- Lift-off top of a middle cabinet. It closes the cabinet, and a bench-type stainer stands on it. It comes off to reach the air supply inside.
- Positions in mm: x from mid-width, y forward from the rear plane, z up from the cabinet's underside.
- Coated side walls: outer faces x ±252.8, y 1.2 to 584.8. Their top flanges lie at z 421.8 and reach in to x ±164, with M4 threads at x ±232, y 561.
- Below it: side bands, which wrap round the rear to x ±232, end at z 366, the door at z 365, the rear panel at z 346.
- Rear rail: face at y 1.2, z 321 to 367, M4 threads at x -208, 0 and 208, z 355.
- Stainer: five rubber feet, 17 across, at x ±180, y 90 and 505, and at x 0, y 33. Allow 350 N in all.
- An 11 mm drain hose passes at x 232, y 420, in a grommet for a 16 mm hole. The wall's flange has a 26 mm hole below it.
- Wiped with 70% ethanol; 250 a year.

The top is a shallow cap, turret punched and folded from 1.21 mm steel and powder coated. It is screwed on, not welded, so that the equipment below can be lifted out.

It drops over a cabinet that is already welded and coated, so its inside is 0.7 mm wider on each side and 1.4 mm longer. The skirt is 56 mm deep and ends at z 367, just above bands and door.

Four of the stainer's feet stand over the walls' flanges, which back the sheet. The fifth stands in the middle, 33 mm from the rear edge, where the skirt works as a beam. Even all 350 N at mid-span give 350 x 508 / 4 = 44,500 N mm. On 56² x 1.21 / 6 = 632 mm³ that is 70 MPa, well within mild steel. The sheet between this foot and the skirt is weaker. A fifth of the load, 70 N on a foot of 8.5 mm radius, 32 mm from the skirt, bends it with 70 / 4π x (1.3 x ln(64 / 8.5) + 1) = 20 N mm per mm. That is 6 x 20 / 1.21² = 82 MPa, which it bears. All 350 N would give some 410 MPa and dent it, but as the sheet gives, the four feet over the flanges take the rest.

At the rear a tongue reaches 20 mm further down onto the rail. Its three screw slots are upright, 4.5 x 9 mm, so that the top settles on the flanges before it is clamped. They are centred on the threads, at z 355, which gives 2.5 mm either way, before the coats. Three coats of some 0.08 mm, on flange, underside and slot, take 0.24 mm of that, and a welded rail can well lie 0.5 mm too low, so a high cabinet can need 0.74 mm. Slots centred 2 mm higher would miss this, as the top could then sit only 0.5 mm high. Two more screws hold it near the front. The lower rim is drawn square, as it is cut, and would be sharp to the hands that lift it. Its edges must be deburred all round, broken by 0.2 to 0.4 mm, before the top is coated.

The model, in build123d:

```python
"""Fluidics top."""

from build123d import *

UP = Rot(0, 0, 0)
REAR = Rot(90, 0, 0)


def grid(xs, ys, zs, facing=UP):
    """Places at each x, y and z. A fastener's place is the face that its head bears on."""
    xs, ys, zs = (v if isinstance(v, (list, tuple)) else [v] for v in (xs, ys, zs))
    return [Pos(x, y, z) * facing for x in xs for y in ys for z in zs]


def on(frames, places):
    """The places, repeated in each frame."""
    frames, places = (v if isinstance(v, list) else [v] for v in (frames, places))
    return [frame * place for frame in frames for place in places]


def both(v):
    return -v, v


T = 1.21  # cabinets and covers
W = 508
D = 586
FLUID_H = 423
SKIRT, TOP_PLAY = 56, 0.7  # the fluidics top drops over its coated cabinet with this play a side
FLUID_PANEL_W = 462
TONGUE_Z = 347
FLUID_RAIL_SCREWS = grid((-208, 0, 208), 0, TONGUE_Z - 13, REAR)
TONGUE_SCREWS = on(Pos(0, 0, 21), FLUID_RAIL_SCREWS)
COVER_SCREWS = grid(both(232), D - 25, FLUID_H)
DRAIN_X, DRAIN_Y = 232, 420  # where the drain hose goes down


def prism(axis, points, start, end, radii=()):
    """An outline drawn along x (y, z), y (x, z) or z (x, y); radii: pairs of corner and radius."""
    plane = {"x": Plane.YZ.offset(start), "y": Plane.XZ.offset(-end), "z": Plane.XY.offset(start)}[axis]
    with BuildPart() as body:
        with BuildSketch(plane) as outline:
            Polygon(*points, align=None)
            for corner, radius in radii:
                fillet(outline.vertices().sort_by_distance((*corner, 0))[0], radius)
        extrude(amount=end - start, dir=plane.z_dir)
    return body.part


def fold(axis, points, t, start, end, radius=None):
    """Sheet folded square along one face's line; the metal lies to the left of the line."""
    line, radius = [Vector(p) for p in points], radius or t
    left = [Vector(), *((b - a).normalized().rotate(Axis.Z, 90) * t for a, b in zip(line, line[1:])), Vector()]
    other = [p + a + b for p, a, b in zip(line, left, left[1:])]
    radii = []
    for k in range(1, len(line) - 1):
        outer, inner = (line[k], other[k]) if left[k].cross(left[k + 1]).Z > 0 else (other[k], line[k])
        radii += [((outer.X, outer.Y), radius + t), ((inner.X, inner.Y), radius)]
    add(prism(axis, [(p.X, p.Y) for p in line + other[::-1]], start, end, radii))


def block(xs, ys, zs, mode=Mode.ADD):
    with Locations((sum(xs) / 2, sum(ys) / 2, sum(zs) / 2)):
        Box(*(abs(b - a) for a, b in (xs, ys, zs)), mode=mode)


def holes(places, d, depth=6):
    with Locations(places):
        Cylinder(d / 2, 2 * depth, mode=Mode.SUBTRACT)


def pad(length, width, radius, z0, z1):
    with BuildPart() as body:
        with BuildSketch(Plane.XY.offset(z0)):
            if 2 * radius < min(length, width):
                RectangleRounded(length, width, radius)
            else:
                SlotOverall(max(length, width), min(length, width), rotation=90 * (width > length))
        extrude(amount=z1 - z0)
    return body.part


def windows(places, length, width, radius, depth=3):
    cutter = pad(length, width, radius, -depth, depth)
    with Locations(places):
        add(cutter, mode=Mode.SUBTRACT)


def cabinet_top(height, play=0):
    low, half, front = height - SKIRT, W / 2 + play, D + 2 * play
    fold("x", [(front, low), (front, height), (0, height), (0, low)], T, *both(half - 2 * T))
    fold("y", [(half, low), (half, height), (-half, height), (-half, low)], T, 2 * T, front - 2 * T)


with BuildPart() as piece:
    cabinet_top(FLUID_H, TOP_PLAY)
    block(both(FLUID_PANEL_W / 2), (0, T), (TONGUE_Z, FLUID_H - SKIRT))
    windows(TONGUE_SCREWS, 4.5, 9, 2.25)
    holes(COVER_SCREWS, 5.5)
    holes(Pos(DRAIN_X, DRAIN_Y, FLUID_H), 16)

result = piece.part
```
